- Floor of the left side bay of a cargo drone. It keeps cables in, carries a small lamp underneath and braces the brackets that hold the top cover. 100 a year.
- Datum: aircraft's middle; x aft, y toward the left. The floor hangs under its fixings, in one plane.
- Frame clamps, M3: x -160, y 345; x 172, y 345; x 172, y 192. Beside each is a pinch screw 13 mm nearer the middle of the bay, whose head must stay reachable.
- Cover brackets: screws at y 374 and y 383, at x -122 and x 140.
- Leads to pass: lamp at x -128, y 358; radio at x 150, y 243. They are about 3 mm thick, with plugs of 9 x 4.4 mm.
- Keep clear: a battery tray that comes down through the plane between y 199 and y 338, ahead of x -27; a bay wall at y 196 to 199, from x -80 to x 118; a servo and an axle's end that stand out from that wall as far as y 223, between x 10 and x 93.
- Room: x -183 to 187; the rail's side is at y 394.
- Light load, vibration, rain.

Little load and a large flat outline call for sheet. Phenolic laminate 2 mm thick is light, doesn't conduct where power cables lie on it, and is routed in one setting with all its holes.

The shape follows the battery tray. Beside it only a strip about 51 mm wide is left, between y 339 and y 390, which reaches the front clamp and the front cover bracket. Aft of the tray the floor widens in a sweeping curve to y 185, where it takes the inner rear clamp. That corner starts at x 142, behind the deep part of the bay wall. Large radii in the curve avoid a notch where the strip meets the wide end. The curve passes the servo on the bay wall with 21 mm to spare.

Fixing holes are 3.4 mm. Each pinch screw gets a 6.5 mm hole, so its head passes and the clamp can be tightened with the floor in place. The two leads have 5.5 mm holes. Their plugs don't pass these, so each lead is threaded first and its plug fitted after.

CAD program (CadQuery, mm):

```python
"""Deck left. Here y runs toward the aircraft's right, so the brief's y values are negative; z = 0 is the underside."""

import cadquery as cq

M3_CLEAR = 3.4
CROSS_X = {-1: -178, 1: 190}
CLAMP_W = 8
CLAMP_TAB = 18
CLAMP_PINCH = 31
PLATE_T, STRINGER_T, DECK_T = 2.66, 3, 2
BAY_Y = 196
BAY_OUT = BAY_Y + PLATE_T
TRAY_W = 139.4
STRINGER_Y = BAY_OUT + TRAY_W
INNER_Y = BAY_Y - CLAMP_W / 2
OUTER_Y = STRINGER_Y + STRINGER_T + CLAMP_W / 2
DECK_CLAMPS = ((-1, OUTER_Y), (1, OUTER_Y), (1, INNER_Y))
DECK_EDGE = 390
KNEE_X = (-122, 140)
KNEE_SCREW_Y = (33, 42)
STRINGER_OUT = STRINGER_Y + STRINGER_T
SEAM = 1
NOSE_SEAM = -183
TAIL_SEAM = 187
LAMP_AT = (-128, -358)
RADIO_LEAD_AT = (150, -243)


def outline(corners):
    """A polygon; the third number rounds that corner."""
    points = [(x, y) for x, y, r in corners]
    sketch = cq.Sketch().polygon([*points, points[0]])
    for x, y, r in corners:
        sketch = sketch.reset().vertices(cq.selectors.NearestToPointSelector((x, y, 0))).fillet(r)
    return sketch.reset()


side = -1

front, back, edge, inner = NOSE_SEAM + SEAM, TAIL_SEAM - SEAM, STRINGER_Y + 1.1, INNER_Y - 7
corners = [(front, DECK_EDGE, 3), (back, DECK_EDGE, 3), (back, inner, 3), (142, inner, 8), (80, 264, 150), (-6, edge, 50), (front, edge, 3)]
screws = [(CROSS_X[end] - end * CLAMP_TAB, side * y) for end, y in DECK_CLAMPS]
screws += [(x, side * (STRINGER_OUT + y)) for x in KNEE_X for y in KNEE_SCREW_Y]
pinches = [(CROSS_X[end] - end * CLAMP_PINCH, side * y) for end, y in DECK_CLAMPS]

result = (
    cq.Workplane("XY")
    .placeSketch(outline([(x, side * y, r) for x, y, r in corners]))
    .extrude(DECK_T)
    .faces(">Z")
    .workplane(origin=(0, 0, 0))
    .pushPoints(screws)
    .hole(M3_CLEAR)
    .pushPoints(pinches)
    .hole(6.5)
    .pushPoints([LAMP_AT, RADIO_LEAD_AT])
    .hole(5.5)
)
```
